This plate is the outer wall and roof of a carrier's left track frame.

- Datum: (along, height) in mm from the machine's middle and the ground; front is negative.
- Inner frame plate: upright, 124 mm inside this plate's outer face, top at 283.
- Idler: a disc of radius 150, 20 thick, centred 65 mm inside the outer face. Its axle is at (-532, 186) and moves back 55 mm. The track's belt runs on its rim, and the belt's guide lugs reach in to a radius of 121 on both sides of the disc.
- Frame end plate at 362.
- Five M10 roller bolts at height 100, along 300, 150, 0, -150, -290.
- Track skid on the roof: two M6 screws 50 mm apart across, centred 65 mm inside the outer face, at -15.
- A spanner must reach the tension screw's head and nut, at height 186 between -50 and 50. Their cover has M8 screws at (5, 164) and (5, 240).
- Load at the idler: 6.4 kN upward, 4.6 kN outward. The upward load enters this wall through two 15 x 15 slide rails, welded inside it from -590 to -275 at heights 148 and 224; the outward load through the idler's slide block, which bears flat on the wall between them. A 5 mm doubler is welded on the roof over the idler, from -545 to -340.
- Mud and stones. 120 a year.

Wall and roof in one folded piece save a long weld on the frame's outer corner. I use 6 mm S355 in a cold-forming grade, laser cut and folded once with an 8 mm inner radius. The roof reaches the inner plate, so walls and roof form a deep channel, open to the rollers below.

The idler disc rises through the roof, so a 30 mm slot runs in from the nose to -351. With the idler fully back, the disc still clears its end by about 3 mm along the travel, and by 2 mm at the rim's edges. The slot ends in a half round, because the nose bends about that point.

The nose corners are cut off. Uncut, they would stand 155 and 161 mm from the retracted idler's axis, outside the belt's 150 mm; cut, they stay within 138. The guide lugs reach in to 121 mm, so on the fully retracted idler the roof's front edge holds them up to 17 mm off their seat. The track is slack then, for fitting. Once the idler is less than 29 mm back the lugs clear the edge, and with the track taut they clear it by 15 mm.

The spanner window is 110 x 86 mm. Two tabs reach into it and carry weld nuts for the cover. The roller holes are 11 mm, and the skid's holes are tapped. Two countersunk holes lie low in the wall.

CAD program (CadQuery, mm):

```python
"""Left outer plate."""

import cadquery as cq

SIDES = (-1, 1)  # right and left, or front and rear
CLEAR = {3: 3.4, 4: 4.5, 5: 5.5, 6: 6.6, 8: 9, 10: 11}  # clearance holes for screws
WELD_NUT = {5: (10, 4, 7), 8: (14, 6.5, 10.5)}  # DIN 929: across flats, height, hole
TRACK_X = 275
TREAD_R = 186
LUG_R = 121
AXLE_Z = TREAD_R
FRAME_OUT = 340
OUTER_T = 6
OUTER_BEND = 8
FRAME_GAP = 2 * (FRAME_OUT - OUTER_T - TRACK_X)
FRAME_LOW, FRAME_HIGH, FRAME_NOSE, FRAME_TAIL = 80, 283, -598, 362
CHIN, BROW = (74, 40), (23, 23)  # corners cut off the nose
IDLER_SLOT, IDLER_SLOT_Y = 30, -351  # it ends in a half round
SPARE_HOLES, SPARE_D, SPARE_SINK = [(102, 96), (-91, 96)], 9, 14
ACCESS_AT = (5, 202)
ACCESS_SCREWS = 76
ACCESS_WINDOW, ACCESS_TAB = (110, 86), 22  # a spanner swings 50 degrees on the tensioner; two tabs carry the cover's nuts
SKID_Y = -15
SKID_SCREWS = 50
ROLLER_YS, ROLLER_D = (300, 150, 0, -150, -290), 70
ROLLER_Z = AXLE_Z - LUG_R + ROLLER_D / 2


def frame_nose(top):
    """Corners of a side plate's front end, from the top down."""
    return [(FRAME_NOSE + BROW[0], top), (FRAME_NOSE, top - BROW[1]), (FRAME_NOSE, FRAME_LOW + CHIN[1]), (FRAME_NOSE + CHIN[0], FRAME_LOW)]


def make_left_outer_plate():
    """The outside lies on z = 0, and the top flange is folded toward -z."""
    bend = OUTER_T + OUTER_BEND
    web_top, flange_nose = FRAME_HIGH - bend, FRAME_NOSE + BROW[0]
    across = FRAME_OUT - TRACK_X
    top = cq.Workplane("XZ", origin=(0, FRAME_HIGH, 0))

    flange = (
        cq.Workplane("YZ", origin=(flange_nose, 0, 0))
        .moveTo(web_top - 1, 0)
        .lineTo(web_top, 0)
        .tangentArcPoint((FRAME_HIGH, -bend), relative=False)
        .lineTo(FRAME_HIGH, -OUTER_T - FRAME_GAP)
        .lineTo(FRAME_HIGH - OUTER_T, -OUTER_T - FRAME_GAP)
        .lineTo(FRAME_HIGH - OUTER_T, -bend)
        .tangentArcPoint((web_top, -OUTER_T), relative=False)
        .lineTo(web_top - 1, -OUTER_T)
        .close()
        .extrude(FRAME_TAIL - flange_nose)
    )
    idler_slot = top.moveTo(IDLER_SLOT_Y - 300 / 2, -across).slot2D(300, IDLER_SLOT).extrude(OUTER_T)
    skid_holes = (
        top.pushPoints([(SKID_Y, -across + s * SKID_SCREWS / 2) for s in SIDES])
        .circle(6 / 2)
        .extrude(OUTER_T)
    )
    window = (
        cq.Sketch()
        .rect(*ACCESS_WINDOW)
        .push([(0, s * (ACCESS_SCREWS + ACCESS_TAB) / 2) for s in SIDES])
        .slot(ACCESS_TAB, ACCESS_TAB, angle=90, mode="s")
        .reset()
        .vertices(">Y or <Y")
        .fillet(4)
    )
    access = cq.Workplane("XY", origin=(*ACCESS_AT, 0)).placeSketch(window).extrude(-OUTER_T)

    return (
        cq.Workplane("XY")
        .polyline([*frame_nose(web_top), (FRAME_TAIL, FRAME_LOW), (FRAME_TAIL, web_top)])
        .close()
        .extrude(-OUTER_T)
        .union(flange)
        .cut(idler_slot)
        .cut(skid_holes)
        .cut(access)
        .pushPoints([(ACCESS_AT[0], ACCESS_AT[1] + s * ACCESS_SCREWS / 2) for s in SIDES])
        .hole(WELD_NUT[8][2])
        .pushPoints([(y, ROLLER_Z) for y in ROLLER_YS])
        .hole(CLEAR[10])
        .pushPoints(SPARE_HOLES)
        .cskHole(SPARE_D, SPARE_SINK, 90)
    )


result = make_left_outer_plate()
```
